- Closes the bottom of a small oil sump under a hydraulic tank.
- Datum: the sump's centre, x along the rails, y across.
- The wall above is a steel box section, 150 × 200 mm outside and 5 mm thick, with 10 mm outer corners. The joint must hold oil.
- A taper plug M16 × 1.5, 10 mm long, drains the sump. It belongs at x 28, y −66.
- The pump's strainer ends 10 mm above the floor, so nothing may stand up inside.
- Load: less than 200 mm of oil.
- The underside is open to spray from the track.
- 20 a year.

Oil pressure is negligible here; the drain thread sets the thickness. A plate of 8 mm gives the M16 × 1.5 plug about five turns, with no boss that would hold back old oil or meet the strainer.

The plate measures 158 × 208 mm with 14 mm corners. It stands out 4 mm all round the wall. That ledge takes a continuous fillet weld from outside, where the seam can be seen and leak-tested.

S355 welds readily to the steel wall. The outline is cut first, then the plug's hole is drilled and tapped. Tumbling takes off the sharp edges, which would otherwise shed paint first under track spray.

The part in CadQuery (millimetres):

```python
"""Sump floor. It stands out all round, for the weld."""

import cadquery as cq

SUMP_AT = (-568, 226)
SUMP = (150, 200, 50)
SUMP_WALL = 5
SUMP_FLOOR_T = 8
TANK_DRAIN_AT = (-540, 160)


def sump_block(inset, height):
    return (
        cq.Workplane("XY")
        .rect(SUMP[0] - 2 * inset, SUMP[1] - 2 * inset)
        .extrude(height)
        .edges("|Z")
        .fillet(2 * SUMP_WALL - inset)
    )


drain = (
    cq.Workplane("XY")
    .center(TANK_DRAIN_AT[0] - SUMP_AT[0], TANK_DRAIN_AT[1] - SUMP_AT[1])
    .circle(16 / 2)
    .extrude(SUMP_FLOOR_T)
)

result = sump_block(-4, SUMP_FLOOR_T).cut(drain)
```
